A hollow robot joint needs a lining that keeps three 2 mm cables, lying side by side, away from a motor shaft turning at up to 2400 rpm. The same piece turns with the joint's output and carries that motion to an encoder at the far end. The only load is friction.

Take the shoulder in the output hub as zero:
- Hub: 12.04 mm seat from 0 to 10.5 mm, bonded. The opening in front is 10 mm.
- Lip seal for a 12 mm surface, running at about 16 mm.
- Motor shaft, 13 mm bore, up to 58 mm.
- Encoder ring, 11.44 mm bore, from 59.2 to 60.5 mm, bonded. A 0.3 mm shim in front of it sets the reading gap and needs a stop.
- Fixed plastic guide, 11.46 mm bore, from 60.9 to 62 mm, which steadies the end. At 62 mm it narrows to a 9.8 mm lip that covers the tube's rim.

Quantity: 150 a year.

Drawn precision tube, 12 mm outside with a 1 mm wall, already has both diameters that matter. Its outside needs only polishing to fit the hub and the seal, and its 10 mm bore takes three cables that are about 6 mm wide together. So the part is cut from 6061-T6 tube to 61.8 mm, 0.2 mm short of the guide's lip, and only its end is turned.

The last 2.9 mm is reduced to 11.4 mm. The step, at 58.9 mm, is the stop for the shim and so sets the encoder ring's position. The same reduced end runs on into the guide for 0.9 mm, which keeps the ring from wobbling.

Aluminium alone would wear under the seal's lip, so the tube is hard anodised. A layer of 30 µm adds 0.03 mm to a diameter, and drawn tube can be 0.08 mm oversize, while hub and encoder ring leave only 0.04 mm. So before anodising the outside is polished on the lathe to at most 11.98 mm, and the end is turned to 11.37 mm; the model has the finished sizes. The polishing also takes off the lengthwise drawing marks, along which a lip seal leaks. Under the lip the tube is polished once more after anodising, to Ra 0.2 to 0.8 µm. Between tube and motor shaft 0.5 mm stays free all round. Both rims are chamfered inside, so that no sharp edge meets the cables at the front or as they are threaded; at the back the guide's lip then keeps them off the rim.

The model, in CadQuery:

```python
"""Cable tube, along z. The shoulder in the output hub is at z = 3."""

import cadquery as cq

TRACK_Z = 62.9
RING_T, RING_SHIM = 0.7, 0.3  # thickness of the encoder ring's disc and of the shim in front of it
TUBE_D, TUBE_WALL, TUBE_Z, TUBE_STEP = 12, 1, (3, 64.8), (5.7, round(TRACK_Z - RING_T - RING_SHIM, 1))

result = (
    cq.Workplane("XY", origin=(0, 0, TUBE_Z[0]))
    .circle(TUBE_D / 2)
    .extrude(TUBE_STEP[1] - TUBE_Z[0])
    .faces(">Z")
    .workplane()
    .circle(TUBE_STEP[0])
    .extrude(TUBE_Z[1] - TUBE_STEP[1])
    .faces(">Z")
    .workplane()
    .hole(TUBE_D - 2 * TUBE_WALL)
    .faces("<Z")
    .edges(cq.selectors.RadiusNthSelector(1))
    .chamfer(0.3)
    .faces("<Z")
    .edges(cq.selectors.RadiusNthSelector(0))
    .chamfer(0.2)
    .faces(">Z")
    .edges()
    .chamfer(0.2)
)
```
